Behind its two driven wheels, an indoor robot rests on a small caster, and this part joins the caster's roller to its swivel. With the swivel's axis as datum and heights from the floor, the roller is 20 mm across and 10 mm wide, on a 3 mm steel axle 10 mm up and 7 mm to one side. A 4 mm steel stem, with a head 6.5 mm across and 1.3 mm thick whose upper face lies at 21.6 mm, must turn with the part, under a fixed bearing face 8.6 mm across at 26.5 mm. It swings right round in a pocket of 19.5 mm radius; a rug edge loads the roller with 2.6 N upward and 2.6 N backward. Yearly need: 50,000.

Both steel pins are to be held by press fits, so I choose PA6, which yields round a pin where a brittle plastic would split. The bores are 0.1 mm under size: 3.9 mm for the stem and 2.9 mm for the axle.

A crown 2.6 mm thick passes over the roller with 1.6 mm of air. A boss on it, 8.6 mm across, rises to the bearing face and gives the stem nearly 5 mm of grip. The stem's head bears on the crown from below, so the stem can't pull out upward.

Two cheeks, about 2.5 mm thick, stand 10.8 mm apart at the crown and a little wider lower down. They narrow toward the axle and end 6 mm above the floor, clear of rug edges. The fork itself reaches only about 14 mm from the swivel, well inside its pocket.

The model, in FreeCAD:

```python
"""Caster fork."""

import FreeCAD as App
import Part
from FreeCAD import Vector
from math import radians, tan

DRAFT, LEAD_IN = 0.6, 0.3  # of bosses, ribs and inner walls; chamfer of seats
GRIP = 0.1
TRAIL = 7
ROLLER_D = 20
CROWN_Z, CROWN_T, CROWN_FROM, CROWN_TO, FORK_TOP, FORK_GAP, CHEEK_T = 21.6, 2.6, -5.5, 11.5, 26.5, 10.8, 2.6
STEM_D = 4
SWIVEL_BOSS = 8.6
AXLE_D = 3
AXLE_SEAT = AXLE_D - GRIP


def taper(at, d, tip, root):
    """A drafted boss or core pin along Z: d across at its tip, and wider toward its root."""
    length = abs(root - tip)
    return Part.makeCone(d / 2, d / 2 + length * tan(radians(DRAFT)), length, Vector(at[0], at[1], tip), Vector(0, 0, root - tip))


def lead_in(at, d, mouth, end):
    """The chamfer at the mouth of a bore along Z."""
    return Part.makeCone(d / 2 + LEAD_IN, d / 2 - LEAD_IN, 2 * LEAD_IN, Vector(at[0], at[1], mouth), Vector(0, 0, end - mouth))


def rod(at, d, start, end):
    """A plain cylinder along Z."""
    return Part.makeCylinder(d / 2, abs(end - start), Vector(at[0], at[1], min(start, end)))


def block(at, w, h, tip, root):
    """A block along Z with drafted sides: w by h at its tip, and wider in X toward its root."""
    grow = abs(root - tip) * tan(radians(DRAFT))
    x, y = at[0], at[1] - h / 2
    profile = Part.makePolygon([
        Vector(x - w / 2, y, tip),
        Vector(x + w / 2, y, tip),
        Vector(x + w / 2 + grow, y, root),
        Vector(x - w / 2 - grow, y, root),
        Vector(x - w / 2, y, tip),
    ])
    return Part.Face(profile).extrude(Vector(0, h, 0))


axle, half = ROLLER_D / 2, FORK_GAP / 2
reach = half + CHEEK_T + 1
side = [
    (CROWN_FROM, CROWN_Z + CROWN_T),
    (CROWN_FROM, CROWN_Z - 1),
    (TRAIL - 3, axle - 4),
    (TRAIL + 4, axle - 4),
    (CROWN_TO, CROWN_Z + CROWN_T),
]
profile = Part.makePolygon([Vector(-reach, y, z) for y, z in side + side[:1]])
fork = Part.Face(profile).extrude(Vector(2 * reach, 0, 0))
fork = fork.common(block((0, 0), 2 * (half + CHEEK_T) - 0.2, 40, 0, FORK_TOP))
fork = fork.cut(block((0, 0), FORK_GAP, 40, CROWN_Z, 0))
fork = fork.fuse(taper((0, 0), SWIVEL_BOSS, FORK_TOP, CROWN_Z + 1)).removeSplitter()
fork = fork.cut(rod((0, 0), STEM_D - GRIP, CROWN_Z, FORK_TOP))
fork = fork.cut(lead_in((0, 0), STEM_D - GRIP, CROWN_Z, FORK_TOP))
fork = fork.cut(Part.makeCylinder(AXLE_SEAT / 2, 30, Vector(-15, TRAIL, axle), Vector(1, 0, 0)))

result = fork
Part.show(result)
```
